This is the middle stretch of an underwater vehicle's outer hull, two a year. It smooths the flow round a pressure case and floods freely. Datum: x aft from the nose, z up from the keel.

It closes the gap between the front and rear fairings, whose edges are at x 473 and 1073. Their outline is a half circle of 128 mm radius below z 128. Above, it follows (y/128)^2.8 + ((z - 128)/157)^2.8 = 1, up to the wing's flat underside at z 260.

From each edge a lip reaches 20 mm inward, 3.3 mm inside that outline. The lips hold M4 inserts on both flanks at z 222, x 483 and 1063.

Straps round the case reach a radius of 123.5 mm about z 128; from z 219 to 243 their lugs and screws reach out to y ±95. The part slides on from the bow with the case in place. It must drain when hoisted.

The hull line is fixed, so the wall is the main choice. At 3 mm it slips over the lips with 0.3 mm of play and clears the straps by 1.5 mm. With water on both sides it needs no more for pressure.

The curve changes from a circle to a fuller shape above. Rolled sheet would need forming tools, and a laminate a mould, for two pieces a year. Sintered PA12 needs neither. The piece is built standing on its end and then painted.

It is 599.4 mm long, which leaves a 0.3 mm seam at each edge. The top is open at z 260, so it passes under the wing as it slides on. Four lengthwise slots, 4.5 mm wide and 6 mm long, take the lap screws. Three 8 mm holes along the keel let water in and drain the hull.

Sintering holds about 0.3%, which is 1.8 mm on this length, while the two seams give 0.6 mm and round lap holes would give 0.25 mm either way. So the piece may come out 1.2 mm too long for its gap, with its lap holes 0.9 mm off the inserts at each end. The slots give the screws 1 mm either way. A long piece is trimmed to fit before it is painted, by the same amount at both ends, which keeps the slots within 0.9 mm of the inserts. A short one leaves seams of up to 1.2 mm, with the lips behind them.

CAD program (build123d, mm):

```python
"""Mid fairing."""

import math
from bisect import bisect
from itertools import accumulate
from build123d import *

AXIS_Z = 128  # hull and pressure case
BELLY, DECK = 260, 325
WING_FRONT = 473
FLOOD_D = 8
HULL_R, HULL_TOP, HULL_FULL, SHELL = 128, 285, 2.8, 3
TAIL_X = 1073
LAP = 20
LAP_SCREW_Z = 222
LAP_SLOT_L = 6  # sintering may put each end's holes 0.9 off the inserts
SEAM = 0.3
MID_ROW = (HULL_R, 0, HULL_TOP, AXIS_Z, HULL_FULL, 2)
CLEAR = {3: 3.4, 4: 4.5, 5: 5.5, 6: 6.6, 8: 9, 16: 16.5, 25: 25.5}
DOWN = (Align.CENTER, Align.CENTER, Align.MAX)


def facing(point, way):
    """A place whose z points that way."""
    return Location(Plane(point, z_dir=way))


def level(points, z, way=1):
    """Places at one height, facing up or down."""
    return [facing((x, y, z), (0, 0, way)) for x, y in points]


def hole(d, depth):
    Cylinder(d / 2, depth, align=DOWN, mode=Mode.SUBTRACT)


def panel(span, r=0):
    """A rectangle (x from, x to, y from, y to) with round corners."""
    x0, x1, y0, y1 = span
    with BuildSketch() as outline:
        with Locations(((x0 + x1) / 2, (y0 + y1) / 2)):
            RectangleRounded(x1 - x0, y1 - y0, r) if r else Rectangle(x1 - x0, y1 - y0)
    return outline.sketch


def block(span, z0, z1, r=0, mode=Mode.ADD):
    return extrude(Pos(0, 0, z0) * panel(span, r), amount=z1 - z0, mode=mode)


def eased(rows, count):
    """Rows at even steps, on curves that pass through the given ones and never overshoot them."""
    steps = [math.hypot(b[0] - a[0], max(abs(v - u) for u, v in zip(a[1:4], b[1:4]))) for a, b in zip(rows, rows[1:])]
    rates = [[(v - u) / h for u, v in zip(a, b)] for a, b, h in zip(rows, rows[1:], steps)]
    slopes = [rates[0], *([2 * p * q / (p + q) if p * q > 0 else 0 for p, q in zip(a, b)] for a, b in zip(rates, rates[1:])), rates[-1]]
    out = []
    for i in range(count):
        s, k = i * sum(steps) / (count - 1), 0
        while k < len(steps) - 1 and s > steps[k]:
            s, k = s - steps[k], k + 1
        t, h = s / steps[k], steps[k]
        out.append([(1 + 2 * t) * (1 - t) ** 2 * a + t * (1 - t) ** 2 * h * p + t * t * (3 - 2 * t) * b + t * t * (t - 1) * h * q
                    for a, b, p, q in zip(rows[k], rows[k + 1], slopes[k], slopes[k + 1])])
    return out


def hull_section(x, half, low, high, mid, above, below, wall=0):
    """A section across the hull: fullness 2 is an ellipse, 4 nearly square."""
    edges = []
    for rise, power in ((high - wall - mid, above), (low + wall - mid, below)):
        turns = [k * math.pi / 400 for k in range(401)]
        fine = [Vector(x, (half - wall) * math.copysign(abs(math.cos(t)) ** (2 / power), math.cos(t)), mid + rise * round(math.sin(t), 9) ** (2 / power)) for t in turns]
        run = [0, *accumulate((b - a).length for a, b in zip(fine, fine[1:]))]
        spots = [(bisect(run, s := run[-1] * k / 16) - 1, s) for k in range(1, 16)]
        points = [fine[0], *(fine[i] + (fine[i + 1] - fine[i]) * ((s - run[i]) / (run[i + 1] - run[i])) for i, s in spots), fine[-1]]
        ways = [Vector(0, 0, math.copysign(run[-1] / 16, way * rise)) for way in (1, -1)]
        edges.append(Edge.make_spline(points, ways, parameters=list(range(17)), scale=False))
    return Face(Wire(edges))


def faired(rows, section=hull_section, wall=0, count=18):
    """A smooth solid through the rows; with a wall, the room inside it, which runs 1 past both ends."""
    rows = eased(rows, count)
    if wall:
        rows[0][0] -= 1
        rows[-1][0] += 1
    return Solid.make_loft([section(*row, wall).outer_wire() for row in rows])


def lap_seats(x):
    """Where the screws of a lap joint sit on the hull's flanks, with x aft."""
    a, b = HULL_R, HULL_TOP - AXIS_Z
    v = (LAP_SCREW_Z - AXIS_Z) / b
    u = (1 - v**HULL_FULL) ** (1 / HULL_FULL)
    return [Location(Plane((x, s * a * u, LAP_SCREW_Z), x_dir=(1, 0, 0), z_dir=(0, s * u ** (HULL_FULL - 1) / a, v ** (HULL_FULL - 1) / b))) for s in (1, -1)]


def lap_slot():
    """The lengthwise slot for a lap screw."""
    with BuildSketch() as slot:
        SlotCenterToCenter(LAP_SLOT_L - CLEAR[4], CLEAR[4])
    return slot.sketch


FORE_LAP, TAIL_LAP = lap_seats(WING_FRONT + LAP / 2), lap_seats(TAIL_X - LAP / 2)

start, length = WING_FRONT + SEAM, TAIL_X - WING_FRONT - 2 * SEAM
rows = [(x, *MID_ROW) for x in (start, start + length)]
with BuildPart() as fairing:
    add(faired(rows))
    add(faired(rows, wall=SHELL), mode=Mode.SUBTRACT)
    block((WING_FRONT, TAIL_X, -HULL_R, HULL_R), BELLY, DECK, mode=Mode.SUBTRACT)
    for seat in FORE_LAP + TAIL_LAP:
        extrude(seat * lap_slot(), amount=2 * SHELL, both=True, mode=Mode.SUBTRACT)
    with Locations(level([(start + length * k / 4, 0) for k in (1, 2, 3)], 10)):
        hole(FLOOD_D, 12)

result = fairing.part
```
